At the end of a robot's track opposite the driven wheel, the belt turns round a free wheel that is often the first thing to meet a wall: allow 1,700 N on its rim, at up to 475 rpm, in mud, and from 0 C up to 60 C in strong sun. The belt's inner face runs at radius 50.5 in a channel 12 mm wide between its ribs. Measured from the wheel's middle, two 608 bearings (8 x 22 x 7 mm) end at ±12 on the axle, with a 10 mm sleeve, 10 mm long, between their inner rings; the axle's nut clamps rings and sleeve, and must not load the balls. Mass should be low. Two a robot, 200 a year.

I turn this wheel from acetal and mill windows through it to save mass. The tread is 11 mm wide, for the 12 mm channel.

A wall loads the rim between two spokes, where it bends. So the rim is deep, 11.5 mm, and stands on eight spokes 5 mm wide, with 3.5 mm fillets at their ends.

Each bearing presses on its seat with 850 / (22 x 7) = 5.5 MPa, which acetal bears easily. Heat matters more. The seats are 21.9 mm, 0.1 under the bearing. From 20 to 60 C the acetal outgrows the steel by about 98e-6 x 40 x 22 = 0.086 mm, so a little grip is left.

The inner bearing goes against a shoulder. The outer seat is 0.3 mm deeper than its bearing, so that bearing stops on the sleeve instead, and the nut's force runs through the inner rings alone. A 10.5 mm bore holds the sleeve in line for the axle.

CAD program (OpenSCAD, mm):

```openscad
// Idler.

$fn = 192;

WHEEL_R = 50.5;
BEARING_W = 7;  // the sealed (2RS) 608 bearings of the end wheels, which meet a wall first
TREAD_W = 11;
HUB_D = 28;
HUB_W = 24;
EDGE = 0.5;
SEAT_D = 21.9;  // a press fit that acetal keeps at 60 C
SEAT_LEAD = 0.3;
SEAT_SPARE = 0.3;  // the outer seat is deeper, so the axle's nut clamps the inner rings and never the balls
HUB_BORE = 10.5;  // the bore centres the middle sleeve for the axle; the undercut clears the inner ring
UNDERCUT_D = 19;
UNDERCUT_L = 0.5;
// of the idler
SPOKES = 8;
SPOKE_W = 5;
NAVE_R = 18;
RIM_R = 39;
SPOKE_FILLET = 3.5;
eps = 0.01;

function polar(r, angle) = [r * cos(angle), r * sin(angle)];

// Half the profile of the seats, from the bore out to the hub's face.
function seat(r, floor_z) =
    let (end = HUB_W / 2, bore = HUB_BORE / 2, undercut = UNDERCUT_D / 2)
    [
        [bore, floor_z - UNDERCUT_L],
        [undercut, floor_z - UNDERCUT_L],
        [undercut, floor_z],
        [r, floor_z],
        [r, end - SEAT_LEAD],
        [r + SEAT_LEAD, end],
        [r + SEAT_LEAD, end + eps],
        [0, end + eps]
    ];

// Two seats for 608 bearings with lead-ins and undercuts, and the bore between them.
// The inner bearing is pressed to its shoulder; the outer one, by both its rings, until it meets the middle sleeve.
module bearing_seats(d) {
    shoulder = HUB_W / 2 - BEARING_W;
    inner = seat(d / 2, shoulder);
    outer = seat(d / 2, shoulder - SEAT_SPARE);
    rotate_extrude()
        polygon(concat(
            [for (i = [len(inner) - 1 : -1 : 0]) [inner[i][0], -inner[i][1]]],
            outer
        ));
}

module wheel(d) {
    difference() {
        union() {
            hull() {
                cylinder(h = TREAD_W, r = d / 2 - EDGE, center = true);
                cylinder(h = TREAD_W - 2 * EDGE, r = d / 2, center = true);
            }
            cylinder(h = HUB_W, d = HUB_D, center = true);
        }
        bearing_seats(SEAT_D);
    }
}

// The gap between two spokes, lying along +x.
module spoke_window() {
    half = 180 / SPOKES;
    apex = SPOKE_W / 2 / sin(half);
    offset(r = SPOKE_FILLET) offset(delta = -SPOKE_FILLET)
        difference() {
            intersection() {
                translate([apex, 0])
                    polygon([[0, 0], polar(2 * RIM_R, -half), polar(2 * RIM_R, half)]);
                circle(RIM_R);
            }
            circle(NAVE_R);
        }
}

difference() {
    wheel(2 * WHEEL_R);
    linear_extrude(height = 2 * TREAD_W, center = true)
        for (i = [0 : SPOKES - 1])
            rotate(i * 360 / SPOKES)
                spoke_window();
}
```
